The turret is the slewing body of a robot arm and carries its shoulder. Datum: slewing axis and the turret's underside.

- Slewing reducer below: 182 mm spigot, eight M10 screws on a 206 circle.
- Slewing motor, upright: 130 flange, 110 pilot, four M8 screws on a 145 circle, face 85 up, centred 25 right and 93 behind. It drives a gear of 152 mm diameter on the slewing axis, between 31 and 46 up, in grease. The gear's upper ball bearing, 78 outside and 10 wide, sits in the turret between 48.5 and 58.5 up.
- A 52 mm cable tube rises through the middle and must be sealed off from that grease.
- Shoulder axis: level, 229 up and 170 ahead. Its reducer mounts 61 left of centre (135 spigot, sixteen M6 on a 147 circle), its motor 18 right (130 flange, 110 pilot, four M8 on a 145 circle).
- Cables leave to the left through an M36x1.5 fitting, 89 up. A hood covers the slewing motor (six M4), and a cover closes the shoulder's right end (four M5 on a 168 circle).

The shoulder drives with up to 1,000 N m. At the end of the swing, a dog on the base, which yields on plastic pads and stands up to 19 mm above the underside, meets the front at 168 mm radius with 25 kN. 300 a year; dusty, rough use.

Two reducer seats at right angles, two motor seats and a closed gear space need one stiff body. A cored sand casting gives that at 300 a year. Ductile iron takes the end-stop blow without cracking, and weight this near the slewing axis costs little torque.

A flat drum covers the slewing reducer. From it a saddle rises into a level barrel for the shoulder drive, with the reducer entering from the left and the motor from the right. General walls are 8 to 10 mm. Inside, a separate gear case encloses the wheel and its grease, with seats for the gear's upper bearing and for a lip seal round the cable tube.

Thick places would shrink as they freeze, so the shoulder motor's wall is a 12 mm web, 14 under the motor's flange, with deep bosses only at the four screws.

A lug, 46 mm wide and about 28 high at its root, stands on the front of the rim to meet the dog. The blow shears that root at roughly 25,000 / (46 × 28) = 19 MPa.

The part in build123d (millimetres):

```python
"""Turret. The origin is on the slewing axis, 223 mm below the turret's underside; x runs right, y back and z up. J1 is the slewing axis, J2 the shoulder."""

import math
from bisect import bisect
from collections import namedtuple
from itertools import accumulate
from build123d import *

def across(x, y=0, z=0, way=1):
    """A face that looks sideways (way: -1 left, 1 right)."""
    return Plane((x, y, z), x_dir=(0, way, 0), z_dir=(way, 0, 0))


def along(y, z=0, way=1):
    """A face that looks back (1) or forward (-1)."""
    return Plane((0, y, z), x_dir=(-way, 0, 0), z_dir=(0, way, 0))


def level(z, x=0, y=0, way=1):
    """A face that looks up (1) or down (-1)."""
    return Plane((x, y, z), x_dir=(way, 0, 0), z_dir=(0, 0, way))


def polar(radius, angle):
    return radius * math.cos(math.radians(angle)), radius * math.sin(math.radians(angle))


def ring(circle, count, start=None):
    return [polar(circle / 2, (90 + 180 / count if start is None else start) + k * 360 / count) for k in range(count)]


def grid(xs, ys):
    return [(x, y) for y in ys for x in xs]


def groove(cord):
    """Width and depth for an O-ring: it is squeezed by a quarter, and fills three quarters at most."""
    return round(1.5 * cord, 1), round(0.75 * cord, 1)


def rim_point(face, toward, radius):
    """A place on a round face, with its x pointing outward."""
    return Plane(face.origin + Vector(toward) * radius, x_dir=toward, z_dir=face.z_dir)


RIGHT = (1, 0, 0)
BACK = (0, 1, 0)
Holes = namedtuple("Holes", "face points d depth kind head", defaults=("drill", None))  # kind: drill, tap or ream; head: a counterbore's (d, depth)
Seat = namedtuple("Seat", "face d depth cord ramp", defaults=(0, 0))  # an H7 bore with a lead-in; cord: of an O-ring in a recess round its mouth; ramp: length of the cone that an O-ring slides in on
Servo = namedtuple("Servo", "flange corner lip pilot pilot_high circle screw length shaft shaft_long key key_long plug plug_at")
Cycloidal = namedtuple("Cycloidal", "outer spigot carrier length front back circle count screw out_circle out_screw bore")
PITCH = {3: 0.5, 4: 0.7, 5: 0.8, 6: 1, 8: 1.25, 10: 1.5, 12: 1.75, 16: 1.5, 36: 1.5}
DRAFT = 1.5
SLOPE = math.tan(math.radians(DRAFT))
LEAD_IN = 0.5
RAMP, RAMP_SLOPE = 3, math.tan(math.radians(20))
NOTCH, NOTCH_LONG = 4, 5  # an axis is at its zero when a 4 mm gauge enters the notch or pin hole on both sides of the joint
SHOULDER_HIGH, SHOULDER_AHEAD = 452, 170
SERVO_130 = Servo(130, 162, 12, 110, 6, 145, 8, 163, 22, 55, 6, 32, 14, 50)
RV_1 = Cycloidal(222, 182, 160, 64, 24, 46, 206, 8, 10, 118, 10, 89)
RV_2 = Cycloidal(159, 135, 118, 66, 20, 42, 147, 16, 6, 92, 10, 20)
MODULE = 2
PINION_TEETH = 22
WHEEL_TEETH = 74
GEAR_BEARING = (60, 78, 10)
GEAR_SHOULDER = 72
DRUM_TOP = 160
J1_FACE = 177
TUBE_1 = 52
TURRET_UNDER, RIM_TOP, NECK_LOW, NECK_TOP, DECK = J1_FACE + RV_1.back, 272, 149, 143, 343
TURRET_WALL = 8
BARREL, BARREL_LEFT, BARREL_RIGHT, BARREL_END = 97, -61, 122, 92
LUG = (-2, 44, -174, 248)  # stop lug: left, right, front, top
SADDLE = [(262, 60, 136, -80, 60, 2.5, 0), (290, 66, 148, -90, 80, 2.5, 0), (320, 76, 168, -100, 100, 2.6, 0), (350, 88, 202, -105, 110, 2.8, 0), (375, 98, 224, -105, 114, 3, 0), (405, 104, 236, -105, 114, 3, 0)]
SADDLE_BLEND = 9
J1_MOTOR_ANGLE = 75
J1_MOTOR = polar(MODULE * (PINION_TEETH + WHEEL_TEETH) / 2, J1_MOTOR_ANGLE)
J1_MOTOR_Z, GEAR_ROOF, SEAL_Z, SEAL_ROOM, PINION_ROOM = 308, 278, 294, 70, 56
POD, POD_TOP, HATCH = (-68, 118, -56, 186), 347, (-48, 98, -40, 166)  # motor well: left, right, front, back
J2_MOTOR_X = 18
J2_AXIS = across(0, -SHOULDER_AHEAD, SHOULDER_HIGH)
J1_CASE_SEAT = Seat(level(TURRET_UNDER, way=-1), RV_1.spigot, 16, ramp=RAMP)
J1_CASE_THREADS = Holes(J1_CASE_SEAT.face, ring(RV_1.circle, RV_1.count, 37.5), 10, 17, "tap")
J1_MOTOR_SEAT = Seat(level(J1_MOTOR_Z, *J1_MOTOR), SERVO_130.pilot, 7, 2)
J1_MOTOR_THREADS = Holes(J1_MOTOR_SEAT.face, ring(SERVO_130.circle, 4), 8, 15, "tap")
J1_SEAL_SEAT = Seat(level(SEAL_Z), 68, 8)
J1_GEAR_SEAT = Seat(level(GEAR_ROOF - 6, way=-1), *GEAR_BEARING[1:])
J1_GREASE = Holes(level(SEAL_Z), [(-42, 26), (72, 4)], 10, SEAL_Z - GEAR_ROOF, "tap")  # grease inlet, and the air bleed for the first filling
NIPPLE_ANGLE = 140
J1_NIPPLE = Holes(Plane(Rot(0, 0, NIPPLE_ANGLE) * across(146, 0, 322).location), [(0, 0)], 10, 11, "tap")  # a tube joins it to the inlet
DECK_SEAT = Holes(level(DECK - 1), [polar(130, NIPPLE_ANGLE + 4)], 12, 2.5)
DECK_THREAD = Holes(DECK_SEAT.face.offset(-DECK_SEAT.depth), DECK_SEAT.points, 6, 7, "tap")  # for a user's hose bracket; a screw blanks it
TURRET_POST = Holes(level(POD_TOP), [(32, -28)], 6, 14, "tap")
J2_CASE_SEAT = Seat(across(BARREL_LEFT, -SHOULDER_AHEAD, SHOULDER_HIGH, -1), RV_2.spigot, 23, ramp=RAMP)
J2_CASE_THREADS = Holes(J2_CASE_SEAT.face, ring(RV_2.circle, RV_2.count), 6, 15, "tap")
J2_MOTOR_SEAT = Seat(J2_AXIS.offset(J2_MOTOR_X), SERVO_130.pilot, 14, 2)
J2_MOTOR_THREADS = Holes(J2_MOTOR_SEAT.face, ring(SERVO_130.circle, 4), 8, 15, "tap")
J2_BOSS, J2_BOSS_DEEP, J1_WELL_DEEP = 20, 24, 15  # the J2 motor's wall is cored out, and keeps its full depth only round the screws; the J1 motor's has a well inside its pilot
J2_VENT = Holes(Plane(Pos(-22, -SHOULDER_AHEAD, SHOULDER_HIGH) * Rot(-45, 0, 0)).offset(BARREL), [(0, 0)], 8, 14, "tap")  # grease outlet
SHOULDER_THREADS = Holes(J2_AXIS.offset(BARREL_RIGHT), ring(168, 4, 0), 5, 10, "tap")
HOOD_THREADS = Holes(level(POD_TOP), grid((POD[0] + 7, POD[1] - 7), (-10, 70, 150)), 4, 9, "tap")
TURRET_OUTLET = Holes(across(-DRUM_TOP, 0, 312, -1), [(0, 0)], 36, 28, "tap")
CONDUIT_BOSS = 54
TURRET_NOTCHES = [rim_point(J1_CASE_SEAT.face, RIGHT, DRUM_TOP - 2), rim_point(J2_CASE_SEAT.face, BACK, BARREL - 5)]
CUT = Mode.SUBTRACT


def outline(points):
    """A sketch through corners (x, y) or (x, y, radius)."""
    if sum(a[0] * b[1] - b[0] * a[1] for a, b in zip(points, [*points[1:], points[0]])) < 0:
        points = points[::-1]
    with BuildSketch(mode=Mode.PRIVATE) as sketch:
        Polygon(*[p[:2] for p in points], align=None)
        for x, y, radius in (p for p in points if len(p) > 2 and p[2]):
            fillet(sketch.vertices().sort_by_distance((x, y, 0))[0], radius)
    return sketch.sketch


def oblong(x0, x1, y0, y1, radius=0):
    return [(x0, y0, radius), (x1, y0, radius), (x1, y1, radius), (x0, y1, radius)]


def centred(wide, high, radius=0):
    return oblong(-wide / 2, wide / 2, -high / 2, high / 2, radius)


def drafted(x0, x1, y0, y1, radius=0, slope=SLOPE):
    """An oblong that narrows to both sides of the parting at x = 0."""
    return [(x0, y0 - x0 * slope, radius), (0, y0), (x1, y0 + x1 * slope, radius), (x1, y1 - x1 * slope, radius), (0, y1), (x0, y1 + x0 * slope, radius)]


def pad(shape, face, high, taper=0, mode=Mode.ADD):
    """Extrudes corners or a sketch from a face; a negative height goes into it."""
    sketch = outline(shape) if isinstance(shape, list) else shape
    return extrude(face * sketch, abs(high), dir=face.z_dir * math.copysign(1, high), taper=taper, mode=mode)


def turned(points, face=Plane.XY, mode=Mode.ADD):
    """Revolves corners (radius, height over the face) about the face's normal."""
    return revolve(face * (Plane.XZ * outline(points)), Axis(face.origin, face.z_dir), mode=mode)


def rod(d, low, high, face=Plane.XY, mode=Mode.ADD, bore=0):
    return turned(oblong(bore / 2, d / 2, low, high), face, mode)


def spots(holes, lift=0):
    return [holes.face.location * Pos(x, y, lift) for x, y in holes.points]


def drill_depth(holes):
    return holes.depth + (2.5 * PITCH[holes.d] if holes.kind == "tap" else 0.6)


def drill(*patterns):
    """Cuts hole patterns; the drill runs on below a thread or a reamed length."""
    cutters = []
    for holes in patterns:
        r = holes.d / 2
        wall = [(holes.head[0] / 2, 0), (holes.head[0] / 2, -holes.head[1]), (r, -holes.head[1])] if holes.head else [(r, 0)]
        wall.append((r, -holes.depth))
        if holes.kind == "tap":
            core = r - PITCH[holes.d] / 2
            wall += [(core, -holes.depth), (core, -drill_depth(holes))]
        if holes.kind == "ream":
            wall += [(r - 0.1, -holes.depth), (r - 0.1, -drill_depth(holes))]
        one = turned([(0, 0), *wall, (0, wall[-1][1])], mode=Mode.PRIVATE)
        cutters += [place * one for place in spots(holes)]
    add(cutters, mode=CUT)


def bore(*seats):
    cutters = []
    for seat in seats:
        r, (wide, deep) = seat.d / 2, groove(seat.cord)
        recess = [(r + wide, 0), (r + wide, -deep)] if seat.cord else []
        mouth = [(r + seat.ramp * RAMP_SLOPE, 0), (r, -seat.ramp)] if seat.ramp else [(r + LEAD_IN, -deep), (r, -deep - LEAD_IN)]
        cutters.append(turned([(0, 0), *recess, *mouth, (r, -seat.depth), (0, -seat.depth)], seat.face, Mode.PRIVATE))
    add(cutters, mode=CUT)


def notch(*places):
    for place in places:
        with BuildSketch(place, mode=Mode.PRIVATE) as slot:
            with Locations((NOTCH, 0)):
                SlotCenterToCenter(2 * NOTCH, NOTCH)
        extrude(slot.sketch, -NOTCH_LONG, mode=CUT)


def trim(face, size=800):
    """Takes off all that stands over a face."""
    pad(centred(size, size), face, 200, mode=CUT)


def section(x, y0, y1, z0, z1, n, mid, slope):
    """A link's outline across X. n: 2 an ellipse, 6 nearly square. Both halves lean in from the parting at mid."""
    y, half, edges = (y0 + y1) / 2, (y1 - y0) / 2, []
    for high in (z1 - mid, z0 - mid):
        lean = min(slope * abs(high), 0.6 * half)
        turns = [k * math.pi / 400 for k in range(401)]
        rise = [abs(math.sin(t)) ** (2 / n) if 0 < k < 400 else 0 for k, t in enumerate(turns)]
        fine = [Vector(x, y + (half - lean * r) * math.copysign(abs(math.cos(t)) ** (2 / n), math.cos(t)), mid + high * r) for t, r in zip(turns, rise)]
        run = [0, *accumulate((b - a).length for a, b in zip(fine, fine[1:]))]
        marks = [(bisect(run, s := run[-1] * k / 12) - 1, s) for k in range(1, 12)]
        points = [fine[0], *(fine[i] + (fine[i + 1] - fine[i]) * ((s - run[i]) / (run[i + 1] - run[i])) for i, s in marks), fine[-1]]
        ways = [Vector(0, -lean, way * high).normalized() * (run[-1] / 12) for way in (1, -1)]
        edges.append(Edge.make_spline(points, ways, parameters=list(range(13)), scale=False))
    return Wire(edges)


def even(rows, count):
    """Rows at even steps, on curves through the given ones that never overshoot them."""
    steps = [math.hypot(b[0] - a[0], max(abs(v - u) for u, v in zip(a[1:5], b[1:5]))) for a, b in zip(rows, rows[1:])]
    rates = [[(v - u) / h for u, v in zip(a, b)] for a, b, h in zip(rows, rows[1:], steps)]
    slopes = [rates[0], *([2 * p * q / (p + q) if p * q > 0 else 0 for p, q in zip(a, b)] for a, b in zip(rates, rates[1:])), rates[-1]]
    out = []
    for i in range(count):
        s, k = i * sum(steps) / (count - 1), 0
        while k < len(steps) - 1 and s > steps[k]:
            s, k = s - steps[k], k + 1
        t, h = s / steps[k], steps[k]
        out.append([(1 + 2 * t) * (1 - t) ** 2 * a + t * (1 - t) ** 2 * h * p + t * t * (3 - 2 * t) * b + t * t * (t - 1) * h * q for a, b, p, q in zip(rows[k], rows[k + 1], slopes[k], slopes[k + 1])])
    return out


def body(rows, at, wall=0):
    """A smooth solid through rows (x, y0, y1, z0, z1, n, mid) along the X of at; with wall, the room inside it."""
    rows = [(x, y0 + wall, y1 - wall, z0 + wall, z1 - wall, n, mid) for x, y0, y1, z0, z1, n, mid in rows]
    return Solid.make_loft([at * section(*row, 1.5 * SLOPE) for row in even(rows, max(20, round((rows[-1][0] - rows[0][0]) / 15)))])


UPWARD = Plane((0, 0, 0), x_dir=(0, 0, 1), z_dir=(1, 0, 0))


def turret_skin(stock=0):
    left, right, front, back = POD
    with BuildPart() as shoulder:
        turned([(0, 2 * BARREL_LEFT), (BARREL - 4, 2 * BARREL_LEFT), (BARREL, 0), (BARREL - 1.5, 60), (BARREL_END, BARREL_RIGHT + stock), (0, BARREL_RIGHT + stock)], J2_AXIS)
        add(body(SADDLE, UPWARD))
        fillet(shoulder.edges(Select.NEW), SADDLE_BLEND)
        trim(across(BARREL_LEFT + 4, 0, DECK, -1))
        turned([(0, BARREL_LEFT - stock), (BARREL - 2.5, BARREL_LEFT - stock), (BARREL - 2.3, BARREL_LEFT + 6), (0, BARREL_LEFT + 6)], J2_AXIS)
    with BuildPart() as skin:
        turned([(0, TURRET_UNDER - stock), (DRUM_TOP, TURRET_UNDER - stock), (DRUM_TOP, RIM_TOP, 4), (NECK_LOW, RIM_TOP + 4, 5), (NECK_TOP, DECK + 5), (0, DECK + 5)])
        pad(drafted(-200, 200, 100, DECK), along(200, way=-1), 400, mode=Mode.INTERSECT)
        loft([level(z) * outline(drafted(LUG[0], LUG[1], y, -140, 1.5, 2 * SLOPE)) for z, y in ((TURRET_UNDER - stock, LUG[2]), (LUG[3] - 6, LUG[2]), (LUG[3] + 10, -150))], ruled=True)
        loft([level(z) * outline(drafted(left, right, front, y, 34, 2 * SLOPE)) for z, y in ((236, 105), (290, back + 4), (POD_TOP + stock, back + 4))], ruled=True)
        turned([(0, -26), (CONDUIT_BOSS / 2, -26), (CONDUIT_BOSS / 2 - 1, stock), (0, stock)], TURRET_OUTLET.face)
        add(shoulder.part)
    return skin.part


def turret_room(stock=0):
    floor, roof = TURRET_UNDER + 10, DECK - 10
    with BuildPart() as saddle:
        add(body(SADDLE, UPWARD, TURRET_WALL + 2))
        trim(across(BARREL_LEFT + 4 + TURRET_WALL, 0, DECK, -1))
        rod(2 * BARREL - 8, BARREL_LEFT, J2_MOTOR_X + 8, J2_AXIS, CUT)
    with BuildPart() as gear_case:
        turned([(0, TURRET_UNDER), (114, TURRET_UNDER), (114, TURRET_UNDER + 27, 4), (97, TURRET_UNDER + 30, 4), (97, GEAR_ROOF + 10, 8), (0, GEAR_ROOF + 10)])
        rod(PINION_ROOM + 18, TURRET_UNDER, J1_MOTOR_Z - 10, level(0, *J1_MOTOR))
        pad(centred(134, 134, 20), J1_MOTOR_SEAT.face.offset(stock), -24 - stock)
        rod(J1_GEAR_SEAT.d + 16, GEAR_ROOF, SEAL_Z)
        rod(SEAL_ROOM - 1, GEAR_ROOF, SEAL_Z + stock)
        for at, reach in zip(J1_GREASE.points, (13, 40)):  # both bosses run into the motor pad
            pad(oblong(-12, 12, -12, reach, 11), level(GEAR_ROOF, *at), SEAL_Z - GEAR_ROOF)
    with BuildPart() as barrel:
        case, pilot, seat = RV_2.spigot / 2 - 3, SERVO_130.pilot / 2 - 3, J2_MOTOR_X + stock
        near, far = BARREL_LEFT + J2_CASE_SEAT.depth, J2_MOTOR_X - J2_MOTOR_SEAT.depth
        turned([(0, BARREL_LEFT - 10), (case, BARREL_LEFT - 10), (case, near), (84, near, 5), (84, far, 5), (pilot, far), (pilot, J2_MOTOR_X - 2), (88, J2_MOTOR_X - 2, 3), (83.5, BARREL_RIGHT + 10), (0, BARREL_RIGHT + 10)], J2_AXIS)
        pad(outline(centred(SERVO_130.flange, SERVO_130.flange, 27)) - Face(Wire.make_circle(pilot)), J2_AXIS.offset(seat), -8, mode=CUT)  # motor pad
        for angle in range(45, 360, 90):  # bosses for the motor's screws
            pad(oblong((SERVO_130.circle - J2_BOSS) / 2, 100, -J2_BOSS / 2, J2_BOSS / 2, 9), Plane(J2_MOTOR_SEAT.face.offset(-J2_BOSS_DEEP).location * Rot(0, 0, angle)), J2_BOSS_DEEP - 8, mode=CUT)
        for angle in range(0, 360, 90):
            pad(oblong(77.5, 100, -8, 8, 6), Plane(SHOULDER_THREADS.face.offset(12).location * Rot(0, 0, angle)), -32, mode=CUT)
    with BuildPart() as room:
        turned([(0, floor), (DRUM_TOP - TURRET_WALL, floor, 5), (DRUM_TOP - TURRET_WALL, RIM_TOP - 8), (NECK_LOW - TURRET_WALL, RIM_TOP - 2), (NECK_TOP - TURRET_WALL, roof, 4), (0, roof)])
        loft([level(z) * outline(oblong(POD[0] + 9, POD[1] - 9, POD[2] + 9, y, 26)) for z, y in ((245, 100), (295, POD[3] - 9), (roof - 1, POD[3] - 9))], ruled=True)
        pad(oblong(HATCH[0], HATCH[1], HATCH[3] - 40, POD[3] - 10, 20), level(roof - 2), 7)  # the hatch's back rim has no screws, and is cored out
        pad(oblong(*HATCH, 20), level(J1_MOTOR_Z - 8), POD_TOP - J1_MOTOR_Z + 18)
        pad(oblong(-8, 8, -22, 8, 7.5), level(DECK - 10, *TURRET_POST.points[0]), TURRET_POST.depth + stock, mode=CUT)  # tab for the loom's post
        add(saddle.part)
        add(gear_case.part, mode=CUT)
        add(barrel.part)
    return room.part


def gear_room(stock=0):
    """Grease space over the J1 reducer"""
    with BuildPart() as room:
        turned([(0, TURRET_UNDER - 10), (RV_1.spigot / 2 - 3, TURRET_UNDER - 10), (RV_1.spigot / 2 - 3, GEAR_ROOF, 5), (0, GEAR_ROOF)])
        rod(J1_GEAR_SEAT.d + 10, -10, stock, J1_GEAR_SEAT.face, CUT)
        rod(PINION_ROOM, TURRET_UNDER + J1_CASE_SEAT.depth + 1.5, J1_MOTOR_Z + 6, level(0, *J1_MOTOR))
        turned([(0, -J1_WELL_DEEP), (SERVO_130.pilot / 2 - 3, -J1_WELL_DEEP, 4), (SERVO_130.pilot / 2 - 3, 6), (0, 6)], J1_MOTOR_SEAT.face)
        rod(TUBE_1 - 4, GEAR_ROOF - 12, SEAL_Z + 6)
    return room.part


with BuildPart() as turret:
    add(turret_skin())
    add(turret_room(), mode=CUT)
    add(gear_room(), mode=CUT)
    rod(SEAL_ROOM, SEAL_Z, J1_MOTOR_Z + 1, mode=CUT)
    rod(TUBE_1 + 2, GEAR_ROOF - 1, SEAL_Z, mode=CUT)
    rod(GEAR_SHOULDER, -J1_GEAR_SEAT.depth - 1, 0, J1_GEAR_SEAT.face, CUT)
    bore(J1_CASE_SEAT, J1_MOTOR_SEAT, J1_GEAR_SEAT, J1_SEAL_SEAT, J2_CASE_SEAT, J2_MOTOR_SEAT)
    drill(J1_CASE_THREADS, J1_MOTOR_THREADS, J1_GREASE, J1_NIPPLE, J2_CASE_THREADS, J2_MOTOR_THREADS, J2_VENT, SHOULDER_THREADS, HOOD_THREADS, TURRET_POST, TURRET_OUTLET)
    drill(DECK_SEAT, DECK_THREAD)
    notch(*TURRET_NOTCHES)

result = turret.part
```
